A table frame that tilts 3000 kg slabs has two side rails, 140 mm high, with 1200 mm between their inner faces. We need the members that tie these rails together near the front and the rear.

Take the middle between the rails as datum. Two lengthwise beams, 120 mm wide, meet the member 300 mm to each side. A plate that carries the turning deck rests on the rear member, level with the rails' upper faces. When the table is down, 179 mm is free beneath that level.

With the slab flat, each lengthwise beam brings 12.3 kN to the rear member, whose load passes to supports under the rails, 680 mm from datum. While the table rises, uneven cylinders and off-centre slabs also try to twist the frame. Slurry drips on it. Allow for 300 a year.

Twisting rules out an open channel, so the member is box section: 120 x 140 mm with 6 mm walls, in S235. The height of 140 mm makes it flush with the rails above and below, so the plate on top lies flat. It also leaves 39 mm free underneath.

The rear member decides the wall. Its bending moment is 12.3 kN x (680 - 300) mm = 4.7 kN m, and the section modulus, with the corners rounded, is about 116 cm³, so the stress is 40 MPa. Twice the load from a badly placed slab would still leave it at about 81 MPa, with room for the welds.

It is sawn square to 1200 mm and fits between the rails, where it is welded all round. The rails' corners are rounded to 16 mm, which leaves a gap at the ends of its upper and lower walls, from 3.5 mm at the wall's inside to 16 mm at its outside. The welds must fill this gap, and then they also close its ends against slurry. There are no holes and no machining, and the front member is cut to the same length, so one saw setting makes both.

The model, in OpenSCAD:

```openscad
// Tilt cross.

$fn = 96;

RAIL_X = 680;
BASE_RAIL = [160, 160, 8];
TILT_BAR = [120, 140, 6];

CROSS_L = 2 * RAIL_X - BASE_RAIL[0];

// A length of stock along x, about the origin; its section lies in y and z.
module bar(length) {
    rotate([90, 0, 90])
        linear_extrude(height = length, center = true)
            children();
}

module rounded_rectangle(w, h, r) {
    offset(r = r)
        square([w - 2 * r, h - 2 * r], center = true);
}

module box_section(w, h, wall) {
    difference() {
        rounded_rectangle(w, h, 2 * wall);
        rounded_rectangle(w - 2 * wall, h - 2 * wall, wall);
    }
}

bar(CROSS_L)
    box_section(TILT_BAR[0], TILT_BAR[1], TILT_BAR[2]);
```
